Customers bolt their tools to this piece at the end of a robot arm. Behind it is a force sensor, whose flexible web has to be protected from overload.

From the tool face, z = 0, with the arm toward −z:

1. The face follows ISO 9409-1-50-4-M6, with its 6 mm pin hole at 0°. Tools are changed often.
2. The sensor's hub, 30 mm across, meets the piece at z = −19: four M4 screws at radius 10, from 45°, and two 4 mm dowels at x = ±10.5.
3. Round that hub the web reaches past radius 28, its surface also at z = −19. It must be stopped after moving 0.07 mm toward the tool.
4. Three stop bushes are held by M3 screws at radius 24: 90°, 210° and 330°.
5. The sensor's housing surrounds the piece with a 63.6 mm bore from z = −19 to −7.5. An O-ring, 60 × 2, keeps splashes out.
6. Loads: 5 kg in use, 90 N m in a crash.

Make 4,000 a year.

Most of the front is set by the standard: a 63 mm outside, a 31.5 mm recess, four threads on a 50 mm circle and the pin hole. The crash load and thin sections between holes call for 7075-T6, turned and then drilled and tapped.

Tools come and go, and M6 threads cut straight into aluminium would wear. The holes are therefore tapped M8 × 1 for solid steel inserts with an M6 thread.

At the back a 29 mm hub meets the sensor at z = −19. Round it a land out to radius 28 stands 0.07 mm lower. In normal work the web never touches it; in an overload the land catches the web over a wide ring. Three M3 threads in the land hold the bushes.

A groove 2.6 mm wide with a 60.4 mm floor takes the O-ring. From floor to housing bore is 1.6 mm, which squeezes the 2 mm cord by a fifth. The M4 threads are 8.1 mm deep, and the points of their drill holes stop about 1.6 mm short of the recess.

The model, in CadQuery:

```python
"""Tool flange."""

import math
import cadquery as cq

LEAD = 0.4  # lead-in chamfers
DOWEL = 8  # length
PITCH = {3: 0.5, 4: 0.7, 8: 1}  # M8 is fine

FACE_R = 31.5
FACE_THICK = 18
FACE_BOLT_R = 25
FACE_RECESS_R, FACE_RECESS = 15.75, 6.2
FACE_PIN = 6
FACE_THREAD = 8
FACE_INSERT = 8
FACE_MOUTH = 8.8
FACE_HUB_THREAD = 8.1
FACE_GROOVE = (-12, -9.4)
FACE_GROOVE_R = 30.2

SENSOR_HUB_R = 15
SENSOR_BOLT_R = 10
SENSOR_DOWEL_SEAT = 3.97
SENSOR_DOWEL_R = 10.5

STOP_GAP = 0.07
STOP_LAND_R = 28
STOP_ANGLES = (90, 210, 330)
STOP_AT_R = 24
STOP_THREAD = 6.5


def polar(r, degrees):
    return r * math.cos(math.radians(degrees)), r * math.sin(math.radians(degrees))


def drilled(m, depth):
    """How deep the tap drill goes at its full diameter."""
    return depth + 3 * PITCH[m]


def holes(body, places, z, d, depth):
    """Plain holes, up from the height z."""
    return body.cut(cq.Workplane("XY", origin=(0, 0, z)).pushPoints(places).circle(d / 2).extrude(depth))


def tapped(body, places, z, m, depth):
    body = holes(body, places, z, m, depth)
    return holes(body, places, z, m - PITCH[m], drilled(m, depth))


def tool_flange_outline():
    low, high = FACE_GROOVE
    hub_r, back = SENSOR_HUB_R - 0.5, -FACE_THICK - 1
    land = back + STOP_GAP
    return [
        (0, back), (hub_r, back), (hub_r, land), (STOP_LAND_R, land), (STOP_LAND_R, -FACE_THICK),
        (FACE_R - LEAD, -FACE_THICK), (FACE_R, 1 - FACE_THICK),
        (FACE_R, low), (FACE_GROOVE_R, low), (FACE_GROOVE_R, high), (FACE_R, high),
        (FACE_R, -0.8), (FACE_R - 0.8, 0),
        (FACE_RECESS_R + 0.8, 0), (FACE_RECESS_R, -0.8), (FACE_RECESS_R, -FACE_RECESS), (0, -FACE_RECESS),
    ]


part = cq.Workplane("XZ").polyline(tool_flange_outline()).close().revolve(360, (0, 0, 0), (0, 1, 0))

# tool bolts and pin, from the face
part = (
    part.copyWorkplane(cq.Workplane("XY"))
    .polarArray(FACE_BOLT_R, 45, 360, 4)
    .cskHole(FACE_INSERT, FACE_MOUTH, 90, depth=FACE_THREAD + 1.5)
    .polarArray(FACE_BOLT_R, 45, 360, 4)
    .hole(FACE_INSERT - PITCH[FACE_INSERT], drilled(FACE_INSERT, FACE_THREAD + 1.5))
    .pushPoints([(FACE_BOLT_R, 0)])
    .hole(FACE_PIN, FACE_RECESS)
)

# stop screws, sensor bolts and sensor dowels, from the back
back = -FACE_THICK - 1
part = tapped(part, [polar(STOP_AT_R, a) for a in STOP_ANGLES], back + STOP_GAP, 3, STOP_THREAD)
part = tapped(part, [polar(SENSOR_BOLT_R, a) for a in (45, 135, 225, 315)], back, 4, FACE_HUB_THREAD)
part = holes(part, [(-SENSOR_DOWEL_R, 0), (SENSOR_DOWEL_R, 0)], back, SENSOR_DOWEL_SEAT, DOWEL / 2 + 0.5)

result = part
```
